On the foot of a walking exoskeleton, this part keeps the wearer's shoe in place and anchors the straps over the instep. One design should serve left and right. Datum: the point below the ankle axis, on top of the foot plate.

- Shoe: up to 105 mm wide, with a rounded heel.
- Foot plate: 6061 aluminium, 3 mm thick and 116 mm wide; its heel ends 80 mm back.
- On the outer side, a bracket's wall stands 62 mm from the foot's middle. From 58 mm up, with the ankle at its lowest setting, the ankle's housing swings past there, 60.6 mm from the middle.
- Two straps, each ending in an M5 screw on either side, put in from outside: at 95 mm ahead and 11 up, and at 39.6 ahead and 43 up.
- The straps are rated at 1 kN.
- The shoe must go in from above and in front.
- Wet floors, grit and knocks.
- 120 a year.

A strip bent to a U holds a heel on three sides with one blank and no tool of its own. I use 3 mm 6061-T6, because it can be welded to the foot plate, and powder coat it afterwards.

Outside it is 116 wide, flush with the plate, 4 mm clear of the bracket and 2.6 mm clear of the ankle's housing. Inside that leaves 110, or 106 between the strap nuts, for a 105 mm shoe. The rear bends have a 52 mm outer radius, to follow the heel, and the back ends 6 mm inside the plate's edge.

The wall is 66 high at the heel. From 25 ahead of the ankle it slopes down to 20 at the front, so that the shoe slides in, yet nearly 10 mm of metal or more stays between each strap hole and the sloping edge.

The holes are 6.4 mm, for self-clinching M5 nuts. If a strap pulls its full 1 kN at one hole, the two shear paths toward that edge, 3 x 9.8 each at the rear hole, see 17 MPa. Both sides are alike, so one cup fits either foot.

CAD program (build123d, mm):

```python
"""Heel cup; x runs back and z up, and the origin is at half the cup's height, 33 mm above the datum."""

import math
from collections import namedtuple
from build123d import *

CLINCH_HOLE = {4: 5.4, 5: 6.4}
SOLE_W = 116
HEEL = 80
HEEL_R = 52
TREAD_T = 3
CUSHION_T = 5
MIDSOLE_T = 15
FOOT_PLATE_T = 3
MIDSOLE_Z = TREAD_T + CUSHION_T
SOLE_TOP = MIDSOLE_Z + MIDSOLE_T + FOOT_PLATE_T
CUP_H, CUP_T, CUP_FRONT, CUP_FRONT_H, CUP_SLOPE, CUP_REAR = 66, 3, -108, 20, -25, HEEL - 6
INSTEP_FRONT = (-95, 37)
INSTEP_PITCH = 64
INSTEP_TILT = 30


def sin(a):
    return math.sin(math.radians(a))


def cos(a):
    return math.cos(math.radians(a))


def tan(a):
    return math.tan(math.radians(a))


INSTEP_ANCHORS = [(INSTEP_FRONT[0] + along * cos(INSTEP_TILT), INSTEP_FRONT[1] + along * sin(INSTEP_TILT)) for along in (0, INSTEP_PITCH)]


def course(corners, inset=0.0, closed=False):
    """A line through corners (x, y[, radius]), moved to its left by inset: each corner as (where its arc starts, middle, end, turn, radius)."""
    spots, out = [Vector(c[0], c[1]) for c in corners], []
    for k, corner in enumerate(corners):
        before = (spots[k] - spots[k - 1] if k or closed else spots[1] - spots[0]).normalized()
        after = (spots[(k + 1) % len(spots)] - spots[k]).normalized() if closed or k < len(spots) - 1 else before
        turn = math.degrees(math.atan2(before.cross(after).Z, before.dot(after)))
        left = Vector(-before.Y - after.Y, before.X + after.X).normalized()
        spot = spots[k] + left * inset / cos(turn / 2)
        radius = corner[2] - math.copysign(1, turn) * inset if len(corner) > 2 else 0
        reach = radius * tan(abs(turn) / 2)
        out.append((spot - before * reach, spot + left * math.copysign(radius / cos(turn / 2) - radius, turn), spot + after * reach, turn, radius))
    return out


def edges_of(bends, closed=False):
    arcs = [Edge.make_three_point_arc(*bend[:3]) for bend in bends if bend[4]]
    pairs = zip(bends, bends[1:] + bends[:closed])
    return arcs + [Edge.make_line(a[2], b[0]) for a, b in pairs if (a[2] - b[0]).length > 1e-6]


def shape_of(corners):
    """A flat face inside corners (x, y[, radius])."""
    face = Face(Wire(edges_of(course(corners, closed=True), True)))
    return face if face.normal_at().Z > 0 else -face


def band_of(corners, near, far):
    """A flat band along a line, from near to far on its left."""
    a, b = course(corners, near), course(corners, far)
    face = Face(Wire([*edges_of(a), *edges_of(b), Edge.make_line(a[0][0], b[0][0]), Edge.make_line(a[-1][0], b[-1][0])]))
    return face if face.normal_at().Z > 0 else -face


def slab(sketch, low, high, mode=Mode.ADD, plane=Plane.XY):
    extrude(plane.offset(low).location * sketch, high - low, dir=plane.z_dir, mode=mode)


def holes(points, d, low, high, plane=Plane.XY):
    add([plane.location * Solid.make_cylinder(d / 2, high - low, Plane((x, y, low))) for x, y in points], mode=Mode.SUBTRACT)


Strip = namedtuple("Strip", "line near far width corner holes taper", defaults=(0, (), ()))


def on_strip(strip, straight, along=None, across=0.0, inset=None):
    """The plane on a strip's right-hand face, along one of its straights (its middle, if not given); z points away from the strip."""
    bends = course(strip.line, strip.near if inset is None else inset)
    start, end = bends[straight][2], bends[straight + 1][0]
    way = (end - start).normalized()
    spot = (start + end) / 2 if along is None else start + way * along if along >= 0 else end + way * along
    return Plane(spot + Vector(0, 0, across), x_dir=way, z_dir=(way.Y, -way.X, 0))


def strip_edge(strip, side):
    """How far across the upper (1) or lower (-1) edge lies at both ends of each straight."""
    return [side * (strip.width / 2 - max(side * cut, 0)) for cut in strip.taper or [0] * (2 * len(strip.line) - 2)]


def offcuts(strip):
    """What a tapered edge takes off each straight and each bend, square to the strip."""
    side, thick = math.copysign(1, sum(strip.taper)), strip.far - strip.near
    bends, heights, runs = course(strip.line, strip.near + thick / 2), strip_edge(strip, side), []
    for before, bend in zip(bends, bends[1:]):
        runs += [Edge.make_line(before[2], bend[0]), *([Edge.make_three_point_arc(*bend[:3])] if bend[4] else [])]
    for run, first, last in zip(runs, heights, heights[1:]):
        count = 1 if run.geom_type == GeomType.LINE else 8
        seats = [Plane(run @ t + Vector(0, 0, first + (last - first) * t + side * strip.width / 2), x_dir=(0, 0, 1), z_dir=run % t) for t in (k / count for k in range(count + 1))]
        if min(side * first, side * last) < strip.width / 2:
            yield Solid.make_loft([Wire.make_rect(strip.width, thick + 2, seat) for seat in seats], ruled=count == 1)


def make_strip(strip):
    thick = strip.far - strip.near
    with BuildPart() as piece:
        slab(band_of(strip.line, strip.near, strip.far), -strip.width / 2, strip.width / 2)
        for offcut in offcuts(strip) if strip.taper else ():
            add(offcut, mode=Mode.SUBTRACT)
        if strip.corner:
            tips = [course(strip.line, strip.near + thick / 2)[end][0] + Vector(0, 0, strip_edge(strip, side)[end]) for end in (0, -1) for side in (-1, 1)]
            fillet([piece.edges().sort_by(lambda e: (e.center() - tip).length)[0] for tip in tips], strip.corner)
        for straight, along, across, d in strip.holes:
            holes([(0, 0)], d, -thick - 0.1, 0.1, on_strip(strip, straight, along, across))
    return piece.part


HEEL_CUP = Strip([(CUP_FRONT, -SOLE_W / 2), (CUP_REAR, -SOLE_W / 2, HEEL_R), (CUP_REAR, SOLE_W / 2, HEEL_R), (CUP_FRONT, SOLE_W / 2)], 0, CUP_T, CUP_H, 0,
                 [(straight, way * (x - CUP_FRONT), z - SOLE_TOP - CUP_H / 2, CLINCH_HOLE[5]) for straight, way in ((0, 1), (2, -1)) for x, z in INSTEP_ANCHORS])

with BuildPart() as cup:
    add(make_strip(HEEL_CUP))
    slope = shape_of([(CUP_FRONT, CUP_FRONT_H - CUP_H / 2), (CUP_SLOPE, CUP_H / 2), (CUP_FRONT, CUP_H / 2)])
    slab(slope, -SOLE_W, SOLE_W, Mode.SUBTRACT, Plane.XZ)

result = cup.part
```
